On each axle of a heavy carrier, two dampers calm the air springs. This part holds a damper's lower end on the axle beam.

Requirements:
- The beam is a steel box tube, 200 mm high with a flat upright face. The damper's pivot lies 80 mm out from that face, at mid height.
- The pivot pin has an M24 × 3 shank and a shoulder that bears on this part's side. A thin nut locks it from behind.
- The damper's eye is centred 20.5 mm from that side.
- The damper pulls with up to 12 kN, away from the beam and upward at 45°.
- Stones, salt and constant vibration.
- 500 a year.

A tapered plate standing out from the beam takes the pull mostly in its own plane. It is cut by laser from 25 mm S355, tapped and welded on. Past the undercut at the pin's shoulder, the thickness leaves 20 mm of M24 thread.

The eye sits beside the plate, 20.5 + 12.5 = 33 mm from its middle, so the pull also bends the plate sideways. The outward 8.5 kN × 33 mm = 0.28 kNm acts on the 50 × 25 mm of metal beside the thread, which gives about 54 MPa, or 61 with the direct pull. The upward 8.5 kN lies 33 mm off the middle too, and twists the plate by another 0.28 kNm. Shared by the two strips of 25 × 25 mm beside the thread, that is about 43 MPa of shear, and brings the equivalent stress there to about 96 MPa, far below the 345 MPa at which S355 of this thickness yields. The root is less loaded: on its 96 × 25 mm the same sideways moment gives 28 MPa, the upward 8.5 kN × 80 mm adds 18 MPa, and the twist gives 17 MPa of shear.

The plate narrows from 96 mm at the weld to a nose with 30 mm corners, which keeps 24 mm of metal beyond the thread.

CAD program (CadQuery, mm):

```python
"""Damper lug. The origin lies on the pivot's axis, in one side of the plate; the beam's face is at y = -80, and z points up."""

import cadquery as cq

LUG_T = 25
LUG_REACH = 80

outline = [(-LUG_REACH, -48), (36, -32), (36, 32), (-LUG_REACH, 48)]

result = (
    cq.Workplane("YZ")
    .polyline(outline)
    .close()
    .moveTo(0, 0)
    .circle(24 / 2)
    .extrude(LUG_T)
    .edges("|X and >Y")
    .fillet(30)
)
```
